- Ten of these posts hold the upper and lower deck of a small aircraft apart; 5,000 are needed a year.
- The decks are flat, with 3.2 mm holes. Between them stand two camera cheeks, 45.05 mm high, which the decks must pinch lightly when screwed down.
- M3 screws enter from both ends, by 5 to 7 mm depending on the place.
- A holder with 6.4 mm bores slides over two of the posts.
- The battery on the upper deck presses down with up to 82 N at full thrust, shared among the posts.
- Vibration from four rotors; outdoor air.

The pinch sets the length: 45 mm, which is 0.05 mm less than the cheeks. The drawing must hold it to +0/−0.05 mm, measured after anodising: the usual ±0.3 mm for a length without limits of its own would let posts come out longer than the cheeks, which would then sit loose. The model is drawn at 45 mm, and its program notes these limits beside the length. The 6.4 mm bores set the diameter at 6 mm, with 0.4 mm of play. Round bar of aluminium 6061-T6 then needs only turning, drilling and tapping, which suits 5,000 a year, and black anodising protects it outdoors.

Strength is no issue. Even if one post took the whole 82 N, the ring round its M3 thread has 21 mm², so the stress is 4 MPa.

Each end is threaded 8.5 mm deep, so the longest screw, at 7 mm, never bottoms before it clamps. The drill goes on to 11 mm, which gives the tap room to run out. The two holes leave 23 mm solid between them. Chamfers of 0.3 mm take the burr off the outer rims of the end faces. Tapping raises a burr at the mouths of the threads too, and on a sharp mouth it would stand on the end face and could keep a deck from sitting flat. Both mouths are therefore countersunk to 3.4 mm, at 90°, which leaves a flat ring 1 mm wide to bear on the deck.

The model, in CadQuery:

```python
"""Standoff."""

import cadquery as cq

STANDOFF_L = 45  # +0/-0.05 after anodising, so that the decks pinch the camera cheeks
STANDOFF_D, STANDOFF_THREAD, STANDOFF_DRILL = 6, 8.5, 11
length = STANDOFF_L

post = cq.Workplane("XY").circle(STANDOFF_D / 2).extrude(length).edges("%CIRCLE").chamfer(0.3)
for end in (">Z", "<Z"):
    post = (
        post.faces(end)
        .workplane(origin=(0, 0, 0))
        .cskHole(3, 3.4, 90, STANDOFF_THREAD)  # keeps the tap's burr off the end face
        .faces(end)
        .workplane(origin=(0, 0, 0))
        .hole(2.5, STANDOFF_DRILL)
    )

result = post
```
